Lower shell of a small quadcopter; it guides the battery and carries the camera. x runs forward from the rotors' middle; z = 0 is the frame's underside.

- Frame: x = -28.2 to 35, inner walls at y = ±15.2; its edge drops 3 mm ahead of x = 26.
- Holes for 1.4 x 4 screws: (-25, ±17.7) at z = -1, in posts 4 wide on the frame's sides, which reach down past the shell's rim; (23.3, ±12.4) at z = 0.
- Battery pack: slides in from the tail to x = 20.5; 27.4 wide, underside z = -3.8, lower edges rebated 2.4 wide, 1.3 high. Its barb, 0.85 deep, needs an edge just behind x = -26.6.
- Video board: 30 x 19, centred at x = -4.5, 2.8 high with its pad; warm. Antenna wire, 0.5 mm, leaves the tail at y = -7.5.
- Camera: 8 x 8 x 4, back at x = 29.4, axis z = 2.4; 6 mm ribbon. Its 6.4 mm barrel looks out through a notch in the frame's front wall, open below; the shell closes the notch under it.
- Four 0.5 mm leads run forward at y = 7.4; their slack must miss the pack.
- Landing: pack presses down with 40 N.
- Stay above z = -12. Yearly need: 30,000.

I make it a tub in ABS with 1 mm walls, 8 mm deep, moulded with the core from above. That depth leaves 3.2 mm under the pack for the 2.8 mm video stack.

Two rails stand in the pack's rebates and run from the tail to the front screws, so the landing load spreads along the whole pack. They also refuse a pack that is upside down. The tail opening's sill stands at z = -3.9 and gives the barb 0.75 mm to catch.

Four tabs reach 1.5 mm up inside the frame and locate the shell before its screws go in. A fence ahead of the pack has a 0.9 mm slit, which grips the leads two over two and keeps their slack in the nose. The camera stands on two ledges between four crush ribs, 0.04 mm tight on each side, which square it for bonding.

Six slots, 1.2 x 13 mm, cool the video board. A slide pin forms the antenna's 1 mm hole.

CAD program (build123d, mm):

```python
"""Belly. Here z = 0 is the ground under the quadcopter's feet; the frame's underside is at z = 22."""

import math
from functools import cache
from build123d import *

WALL = 1.0
DRAFT = 0.7
SHUT_OFF = 3  # the lean of edges along which the halves of a mould shut on each other
RIB = 1.1
INSIDE_R, ROOT_R = 0.5, 0.4  # between walls, and at the roots of ribs
CLEAR_D = 1.6
HEAD_ROOM_D = 3.0
SIDE, TAIL = 16.2, -28.2
NOSE_BOTTOM = 19
FRAME_BOTTOM = 22
CHIN_X = 26
NOSE_PLAN = [(CHIN_X + 0.5, 15.4, 0), (32.2, 15.4, 2.5), (34.9, 5, 3)]  # front face
NOSE_ROOM_X = 33.8
EAR_X = -25
EAR_Y = 17.7
POST_D = 3.8
POST_BOTTOM = 21
CHIN_SCREW = (23.3, 12.4)
BELLY_BOTTOM, BELLY_LEAN, BELLY_R = 14, 10, 1.4
BELLY_PLAN = [(TAIL, SIDE - 0.1), (32.5, SIDE - 0.1), (35.4, 5)]
BELLY_CORNER_R = 2.4
KEEL = [(9, BELLY_BOTTOM, 40), (40, 17.4)]  # from about x = 9 the underside rises toward the nose
TAB_X, TAB_Y, TAB_H = (-19, 9), 14.1, 1.5
FENCE_X, SLIT_Y, SLIT_W = 20.9, 7.4, 0.9  # the slit grips the four video leads
CUP_D, SCREW_SEAT_T = 4.8, 1.0
VENT, VENT_X = (1.2, 13), (-23, -20.3, -17.6, 12, 14.7, 17.4)
PACK_Y = 13.7
PACK_Z = (18.2, 30)
PACK_PLAY = 0.2
REBATE_Y = 11.3
REBATE_H = 1.3
CAMERA = (4, 8, 8)
CAMERA_Z = 24.4
BARREL_D = 6.4
FLEX_W = 6
CAMERA_PLAY = 0.1
CAMERA_RIB_X, CAMERA_GRIP = (0.7, 3.3), 0.04  # crush ribs, from the camera's back
WHIP_Y = -7.5
WHIP_Z = 15.7
WHIP_HOLE_D = 1.0
FAR = 80
HANDS = (1, -1)
REBATE_Z = PACK_Z[0] + REBATE_H
BAY_FLOOR = PACK_Z[0] - PACK_PLAY / 2
BAY_Y = PACK_Y + PACK_PLAY
RAIL_Y, RAIL_Z = REBATE_Y + PACK_PLAY / 2, REBATE_Z - 0.05
CAMERA_X = NOSE_ROOM_X - 0.4 - CAMERA[0]
BELLY_SCREWS = [(x, s * y) for x, y in ((EAR_X, EAR_Y), CHIN_SCREW) for s in HANDS]


def outline(corners, plane=Plane.XY, grow=0.0):
    """A polygon of (u, v) or (u, v, corner radius), its sides moved out by grow."""
    points = [Vector(c[0], c[1]) for c in corners]
    radii = [c[2] if len(c) > 2 else 0 for c in corners]
    if sum(a.cross(b).Z for a, b in zip(points, points[1:] + points[:1])) < 0:
        points, radii = points[::-1], radii[::-1]
    moved = []
    for k, point in enumerate(points):
        a, b = (point - points[k - 1]).normalized(), (points[(k + 1) % len(points)] - point).normalized()
        moved.append(point + Vector(a.Y + b.Y, -a.X - b.X) * (grow / (1 + a.dot(b))))
        radii[k] = radii[k] and max(radii[k] + math.copysign(1, a.cross(b).Z) * grow, 0.3)
    with BuildSketch(plane) as sketch:
        Polygon(*[(p.X, p.Y) for p in moved], align=None)
        for point, radius in zip(moved, radii):
            if radius:
                fillet(sketch.vertices().sort_by_distance(point)[0], radius)
    return sketch.sketch


def both_sides(half):
    return [*half, *[(c[0], -c[1], *c[2:]) for c in half[::-1] if c[1]]]


def rectangle(u0, u1, v0, v1, radius=0):
    return [(u0, v0, radius), (u1, v0, radius), (u1, v1, radius), (u0, v1, radius)]


def block(corners, wide, narrow, lean=DRAFT, grow=0.0):
    """The outline at height wide, drafted in toward height narrow."""
    with BuildPart() as part:
        extrude(outline(corners, Plane.XY.offset(wide), grow), amount=narrow - wide)
        if lean:
            draft(part.faces().sort_by(Axis.Z)[1:-1], Plane((0, 0, wide), z_dir=(0, 0, narrow - wide)), lean)
    return part.part


def splay(height):
    """How far a shut-off leans over that height."""
    return height * math.tan(math.radians(SHUT_OFF))


def boss(x, y, d, wide, narrow, lean=DRAFT):
    """A round boss or core pin, d across at height wide."""
    tip = d / 2 - abs(narrow - wide) * math.tan(math.radians(lean))
    seat = Plane((x, y, wide), z_dir=(0, 0, narrow - wide))
    return Solid.make_cone(d / 2, tip, abs(narrow - wide), seat) if lean else Solid.make_cylinder(d / 2, abs(narrow - wide), seat)


def across(profile, y0=-FAR, y1=FAR):
    """A side view (x, z), extruded from y0 to y1."""
    with BuildPart() as part:
        extrude(outline(profile, Plane.XZ.offset(-y1)), amount=y1 - y0)
    return part.part


def along(profile, x0, x1):
    """An end view (y, z), extruded from x0 to x1."""
    with BuildPart() as part:
        extrude(outline(profile, Plane.YZ.offset(x0)), amount=x1 - x0)
    return part.part


def pair(shape):
    return [shape, shape.mirror(Plane.XZ)]


def post_plan(root):
    r = POST_D / 2
    return [(EAR_X - r, root), (EAR_X + r, root), (EAR_X + r, EAR_Y + r, r - 0.1), (EAR_X - r, EAR_Y + r, r - 0.1)]


def chin_step(back=0.0):
    """Side view of the step that the seam between frame and belly takes down to the nose."""
    return [(CHIN_X - back, FRAME_BOTTOM), (CHIN_X - back + splay(FRAME_BOTTOM - NOSE_BOTTOM), NOSE_BOTTOM)]


def under_keel(lift=0.0):
    return across([(-FAR, 0), (-FAR, BELLY_BOTTOM + lift), *[(x, z + lift, *r) for x, z, *r in KEEL], (KEEL[-1][0], 0)])


@cache
def belly_body(inset=0.0):
    """The tub, leaning in at the sides and the chin; with an inset, the room in it."""
    rim = Plane((0, 0, FRAME_BOTTOM), z_dir=(0, 0, -1))
    with BuildPart() as part:
        extrude(outline(both_sides(BELLY_PLAN), Plane.XY.offset(FRAME_BOTTOM), -inset * 1.02), amount=BELLY_BOTTOM - 1 - FRAME_BOTTOM)
        draft(part.faces().sort_by(Axis.X)[0], rim, 2 * DRAFT)
        draft([face for face in part.faces().sort_by(Axis.Z)[1:-1] if face.center().X > TAIL + 2], rim, BELLY_LEAN)
        fillet([edge for edge in part.edges() if edge.bounding_box().size.Z > 1], BELLY_CORNER_R - inset)
        add(under_keel(inset), mode=Mode.SUBTRACT)
        fillet(part.faces().sort_by(Axis.Z)[0].edges().sort_by(Axis.X)[0], BELLY_R - inset)
    return part.part


def over_belly():
    """All that lies over the belly's rim."""
    return across([(-FAR, FRAME_BOTTOM), *chin_step(0.1), (FAR, NOSE_BOTTOM), (FAR, FAR), (-FAR, FAR)])


def belly_mouth():
    """Stepped like the pack, which therefore enters one way up only."""
    steps = ((RAIL_Y + 0.1, BAY_FLOOR, TAIL - 0.4), (BAY_Y, RAIL_Z, TAIL - 0.3))
    with BuildPart() as mouth:
        add([block(rectangle(x, TAIL + 2, -y, y), z, FRAME_BOTTOM + 1, -SHUT_OFF) for y, z, x in steps])
    return mouth.part


def post_notches():
    return pair(block(rectangle(EAR_X - POST_D / 2 - 0.2, EAR_X + POST_D / 2 + 0.2, SIDE - 2, SIDE + 5), POST_BOTTOM, FRAME_BOTTOM + 1, -SHUT_OFF))


def screw_cups():
    return pair(boss(*CHIN_SCREW, HEAD_ROOM_D + 0.1, BELLY_BOTTOM, FRAME_BOTTOM - SCREW_SEAT_T))


def whip_hole(reach=0.0):
    """For the Wi-Fi antenna, through the tail."""
    return Solid.make_cylinder(WHIP_HOLE_D / 2, 2.5 + reach, Plane((TAIL + 2, WHIP_Y, WHIP_Z), z_dir=(-1, 0, 0)))


def rail():
    """The left rail; it runs into the tail's wall with rounded corners."""
    wall, (y0, y1), out = TAIL + WALL + 0.1, (RAIL_Y, RAIL_Y + RIB + 0.1), 3 * INSIDE_R
    return block([(TAIL, y0 - out), (wall, y0 - out), (wall, y0, INSIDE_R), (CHIN_SCREW[0], y0), (CHIN_SCREW[0], y1), (wall, y1, INSIDE_R), (wall, y1 + out), (TAIL, y1 + out)], BELLY_BOTTOM, RAIL_Z)


def rooted(ribs):
    """The ribs on the belly's floor with their roots rounded, trimmed to the middle of its wall."""
    with BuildPart() as part:
        add(under_keel(WALL))
        add(Part() + ribs)
        fillet(part.edges(Select.NEW), ROOT_R)
        add(belly_body(WALL / 2), mode=Mode.INTERSECT)
    return part.part


@cache
def make_belly():
    seat = lambda x: POST_BOTTOM if x == EAR_X else FRAME_BOTTOM
    cradle_y, cradle_z = CAMERA[1] / 2 + CAMERA_PLAY, CAMERA_Z - CAMERA[2] / 2
    with BuildPart() as belly:
        add(belly_body())
        add([belly_body(WALL), over_belly()], mode=Mode.SUBTRACT)
        # Two rails guide the pack from the mouth to its stop; four tabs reach up into the frame and locate the belly
        ribs = pair(rail())
        for x in TAB_X:
            add(pair(block(rectangle(x - RIB / 2 - 0.1, x + RIB / 2 + 0.1, TAB_Y - 0.1, SIDE), BELLY_BOTTOM, FRAME_BOTTOM) & belly_body(WALL / 2)))
            add(pair(block(rectangle(x - RIB / 2, x + RIB / 2, TAB_Y, SIDE - WALL - 0.15), FRAME_BOTTOM - 1, FRAME_BOTTOM + TAB_H)))
        ribs += pair(boss(*CHIN_SCREW, CUP_D + 0.3, BELLY_BOTTOM, FRAME_BOTTOM))
        # A fence keeps the video leads' slack in the nose, out of the pack's way; it has a gap for the flex and a slit for the leads
        gap = FLEX_W / 2 + 0.4
        for y0, y1 in ((-CHIN_SCREW[1], -gap), (gap, SLIT_Y - SLIT_W / 2), (SLIT_Y + SLIT_W / 2, CHIN_SCREW[1])):
            ribs.append(block(rectangle(FENCE_X, FENCE_X + RIB + 0.1, y0, y1), BELLY_BOTTOM, FRAME_BOTTOM))
        # Camera cradle: two ledges level the camera and four crush ribs square it between the cheeks, where it is bonded
        cradle = pair(block([(CAMERA_X - CAMERA_PLAY - RIB - 0.1, FLEX_W / 2 + 0.2), (CAMERA_X - CAMERA_PLAY + 0.08, FLEX_W / 2 + 0.2), (CAMERA_X - CAMERA_PLAY + 0.08, cradle_y - 0.08), (NOSE_ROOM_X - 0.3, cradle_y - 0.08),
                             (NOSE_ROOM_X - 0.3, cradle_y + RIB + 0.1), (CAMERA_X - CAMERA_PLAY - RIB - 0.1, cradle_y + RIB + 0.1)], BELLY_BOTTOM, CAMERA_Z))
        ledges = [block(rectangle(x0, x1, -cradle_y - 0.5, cradle_y + 0.5), BELLY_BOTTOM, cradle_z) for x0, x1 in ((CAMERA_X + 0.2, CAMERA_X + 0.2 + RIB), (CAMERA_X + CAMERA[0] - RIB, NOSE_ROOM_X))]
        add(rooted([*ribs, *cradle]))
        add(rooted(ledges))
        add(belly_mouth(), mode=Mode.SUBTRACT)
        crest = CAMERA[1] / 2 - CAMERA_GRIP
        for x in (CAMERA_X + at for at in CAMERA_RIB_X):
            rib = block([(x, crest), (x + 0.4, cradle_y + 0.2), (x - 0.4, cradle_y + 0.2)], cradle_z - 0.1, CAMERA_Z, 0)
            cradle += pair(rib - along([(crest - 0.1, CAMERA_Z - 1), (cradle_y + 0.1, CAMERA_Z), (crest - 0.1, CAMERA_Z)], x - 1, x + 1))
        chin = across(rectangle(NOSE_ROOM_X + 0.4, FAR, 0, NOSE_BOTTOM - 0.1))
        cradle.append(block(rectangle(NOSE_ROOM_X - 0.2, NOSE_PLAN[-1][0] - 0.1, -BARREL_D / 2 - CAMERA_PLAY, BARREL_D / 2 + CAMERA_PLAY), BELLY_BOTTOM, CAMERA_Z - BARREL_D / 2 - CAMERA_PLAY))
        add([rib - (under_keel(WALL / 2) + chin) for rib in cradle])
        add(whip_hole(), mode=Mode.SUBTRACT)
        with BuildSketch(Plane.XY.offset(BELLY_BOTTOM)):
            with Locations(*[(x, 0) for x in VENT_X]):
                SlotOverall(VENT[1], VENT[0], rotation=90)
        extrude(amount=3 * WALL, mode=Mode.SUBTRACT)  # vents for the video board
        # Screw ears under the frame's posts
        add(pair(block(post_plan(SIDE - 1), POST_BOTTOM, POST_BOTTOM - SCREW_SEAT_T)))
        add(post_notches(), mode=Mode.SUBTRACT)
        add([boss(x, y, CLEAR_D, seat(x) - SCREW_SEAT_T, seat(x), 0) for x, y in BELLY_SCREWS], mode=Mode.SUBTRACT)
        add(screw_cups(), mode=Mode.SUBTRACT)
    return belly.part


result = make_belly()
```
